This part holds the pilot's camera at the nose of a ducted quadcopter, between the two front ducts.

Datum: axis of the front post, z = 0 at the ducts' underside, y rearward.
- Duct axes: x = ±88.4, y = 37 mm. Outer radius: 84.8 mm at z = 0, 86 at z = 20, 88 near the top. Their front line is y = -51.
- Post: 4.5 mm hexagon, with two flats facing the ducts. Lugs clamp whatever stands on it between z = 4.9 and 31.9, with 250 N.
- Camera: 25 mm square case, lens axis at z = 10.5. Its 39 x 17 x 1.6 mm flange has holes at x = ±16.5, z = 7.5 and 19, for 2.2 x 6.5 mm thread-forming screws from behind. The lens ends 29.5 mm ahead of the flange's front face, and must stay behind the ducts' front line.
- Knock: 50 N rearward on the lens.
- 25 a year.

The lens fixes the reach: the flange face may lie no further forward than y = -21.5. It is set at -20.5, so the lens ends 1 mm behind the ducts' front line.

A 10 mm thick frame surrounds the case on three sides. It is open below, so the camera goes in from there. Pilot holes are 1.8 mm wide and 6.5 mm deep.

A web joins the frame to a 10 mm sleeve, 27 mm long, which the lugs clamp. Toward the post, the web comes within 0.3 mm of both ducts. At 50 N the clamp holds by friction: the sleeve's lower end takes 50 x 21.4 / 27 = 40 N, of about 0.3 x 250 = 75 N. A harder knock slides the sleeve back 0.2 mm onto the post, which has as little play in the lugs. The post so stops it before the web meets the ducts, which would take 0.5 mm.

The web is 6.8 mm thick and centred 16 mm above the lens: 50 x 16 = 800 N mm, about 6 MPa beside its window. Printed in ABS on the frame's front face, the web bends across its layers, so the piece is solid. The 18 mm of sleeve below the web overhang in that pose, and need a support through the camera's opening.

The model, in CadQuery:

```python
"""Camera bracket. A frame for the camera on a web that fills the front seam. Its sleeve is squeezed between the lugs; its origin is on the front standoff's axis."""

import cadquery as cq

HALF_SPAN = 88.4  # centre to a motor along x and y: a 250 diagonal
OUTER_POST = 37
POST_LENGTH = 37
PRINT_GAP, LEAD_IN = 0.3, 0.5
DUCT_DEPTH = 40
LIP_R = 88
LIP_NOSE = 1.2
THROAT_Z = 20
TAIL_R = 84.8
WAIST_R = 86
LOW_LUG = 4.9
POST_POCKET = 4.8
SLEEVE_D, SLEEVE_LENGTH = 10, 27  # fills the height between the two outer lugs
FRAME_FRONT, FRAME_THICK, FRAME_WIDTH, FRAME_FOOT, FRAME_TOP, FRAME_CORNER = 30.5, 10, 40.5, 3.5, 32, 4
WEB_TOP, WEB = 30, 6.8
PILOT_D, PILOT_DEPTH = 1.8, 6.5
WEB_WINDOW = [(0, -9), (-12, -16.5), (12, -16.5)]
CAMERA_SIZE = 25
CAMERA_Z = 10.5
CAMERA_SCREWS = [(x, z) for x in (-16.5, 16.5) for z in (7.5, 19)]
SLEEVE_TOP = LOW_LUG + SLEEVE_LENGTH


def post_lead_in():
    """The chamfer at the mouth of a standoff's hexagon pocket that opens upward at z = 0."""
    return (
        cq.Workplane("XY", origin=(0, 0, -LEAD_IN))
        .polygon(6, POST_POCKET, circumscribed=True)
        .workplane(offset=LEAD_IN)
        .polygon(6, POST_POCKET + 2 * LEAD_IN, circumscribed=True)
        .loft()
    )


def duct_room():
    """What a neighbour must keep out of: a shroud, its bore and the printing gap round it."""
    return (
        cq.Workplane("XZ")
        .moveTo(TAIL_R + PRINT_GAP, 0)
        .threePointArc((WAIST_R + PRINT_GAP, THROAT_Z), (LIP_R + PRINT_GAP, DUCT_DEPTH - LIP_NOSE))
        .lineTo(0, DUCT_DEPTH - LIP_NOSE)
        .lineTo(0, 0)
        .close()
        .revolve(360, (0, 0, 0), (0, 1, 0))
    )


frame_back = FRAME_THICK - FRAME_FRONT

web_window = (
    cq.Workplane("XY", origin=(0, 0, WEB_TOP))
    .polyline(WEB_WINDOW)
    .close()
    .extrude(-WEB)
    .edges("|Z")
    .fillet(1)
)
web = (
    cq.Workplane("XY", origin=(0, frame_back / 2, WEB_TOP))
    .rect(FRAME_WIDTH - 2, -frame_back)
    .extrude(-WEB)
    .cut(web_window)
)
sleeve = cq.Workplane("XY", origin=(0, 0, LOW_LUG)).circle(SLEEVE_D / 2).extrude(SLEEVE_LENGTH)

camera = (
    cq.Workplane("XZ", origin=(0, frame_back, CAMERA_Z))
    .rect(CAMERA_SIZE + 2 * PRINT_GAP, CAMERA_SIZE + 2 * PRINT_GAP)
    .extrude(FRAME_THICK)
)
frame = (
    cq.Workplane("XZ", origin=(0, frame_back, (FRAME_FOOT + FRAME_TOP) / 2))
    .rect(FRAME_WIDTH, FRAME_TOP - FRAME_FOOT)
    .extrude(FRAME_THICK)
    .edges("|Y and >Z")
    .fillet(FRAME_CORNER)
    .cut(camera)
    .faces("<Y")
    .edges()
    .chamfer(0.5)
)

post = cq.Workplane("XY").polygon(6, POST_POCKET, circumscribed=True).extrude(POST_LENGTH)

# Pilot holes for the camera's thread-forming screws
pilots = (
    cq.Workplane("XZ", origin=(0, frame_back, 0))
    .pushPoints(CAMERA_SCREWS)
    .circle(PILOT_D / 2)
    .extrude(PILOT_DEPTH)
)

result = (
    web.union(sleeve)
    .cut(duct_room().translate((HALF_SPAN, OUTER_POST, 0)))
    .cut(duct_room().translate((-HALF_SPAN, OUTER_POST, 0)))
    .union(frame)
    .cut(post)
    .cut(post_lead_in().translate((0, 0, SLEEVE_TOP)))
    .cut(pilots)
)
```
